- Four of these hang a battery bay under a drone's frame. They also hold up the body's lower shell.
- Datum: underside of the frame plate, measured downward.
- Frame: 2 mm plate, with an M4 × 10 screw from above.
- Shell: a plastic boss from 0 to 37 mm, its hole tapering from 7.3 mm at the top to about 8.1 mm at the bottom. It must be held against the frame.
- Bay: 2 mm roof plate with its upper face at 52 mm, and an M4 × 10 screw from below.
- Load: bay, battery and camera weigh about 5 kg. At twice their weight, allow 60 N on the worst hanger.
- 1,200 a year, outdoors.

One turned post can do both jobs if it has a shoulder. It is 6061 bar, 52 mm long, so it sets the distance between frame and bay.

The upper 36.8 mm is a 7 mm stem that passes through the shell's boss. Below it the post widens to 11 mm, and the step presses the boss against the frame: the upper screw squeezes a 37 mm boss by 0.2 mm, and the shell needs no screws of its own here. With a stem of 37 mm there would be no squeeze, and a boss moulded 0.2 mm short would hang loose by that much; at 36.8 mm it still just touches.

Both ends have M4 threads 10 mm deep, with core hole beyond. The screws reach 8 mm in after their 2 mm plates. Round the thread the stem keeps 1.5 mm of wall, or 26 mm² of section, so 60 N gives about 2 MPa. The squeezed boss pulls harder: 0.2 mm in 37 mm is 0.54%, which takes about 580 N on some 47 mm² of plastic at 2.3 GPa. Together they give about 25 MPa, a tenth of what 6061-T6 bears. The thread sets the stem's size, not the load.

A small chamfer at the top helps the post into the boss. It is tumbled and anodised.

CAD program (CadQuery, mm):

```python
"""Bay hanger. z runs up from its foot on the bay's roof; the underside of the frame plate is at z = 52."""

import cadquery as cq

ARM_Z = 390  # arm axes and shell seam above the floor, legs pushed in
PITCH = {2.5: 0.45, 3: 0.5, 4: 0.7}
BELLY_Z = -55
PLATE_T = 2
CLAMP_H = 16
HANGER_STEM_D = 7
HANGER_D = 11
HANGER_TAP = 10
BOSS_SQUEEZE = 0.2  # the stem is this much shorter than the shell's boss
BAY_TOP = 318
FRAME_UNDER = -CLAMP_H - PLATE_T
HANGER_FOOT = BAY_TOP + PLATE_T - ARM_Z


def hanger_profile():
    stem, top = HANGER_STEM_D / 2, FRAME_UNDER - HANGER_FOOT
    step = BELLY_Z - HANGER_FOOT + BOSS_SQUEEZE
    return [(0, 0), (HANGER_D / 2 - 0.5, 0), (HANGER_D / 2, 0.5), (HANGER_D / 2, step), (stem, step), (stem, top - 0.5), (stem - 0.5, top), (0, top)]


def tapped(body, d, mouth, depth):
    """Blind thread in the mouth face, with three pitches of core hole beyond it."""
    body = body.faces(mouth).workplane().hole(d - PITCH[d], depth + 3 * PITCH[d])
    return body.faces(mouth).workplane().hole(d, depth)


hanger = cq.Workplane("XZ").polyline(hanger_profile()).close().revolve(360, (0, 0), (0, 1))
hanger = tapped(hanger, 4, "<Z", HANGER_TAP)
hanger = tapped(hanger, 4, ">Z", HANGER_TAP)

result = hanger
```
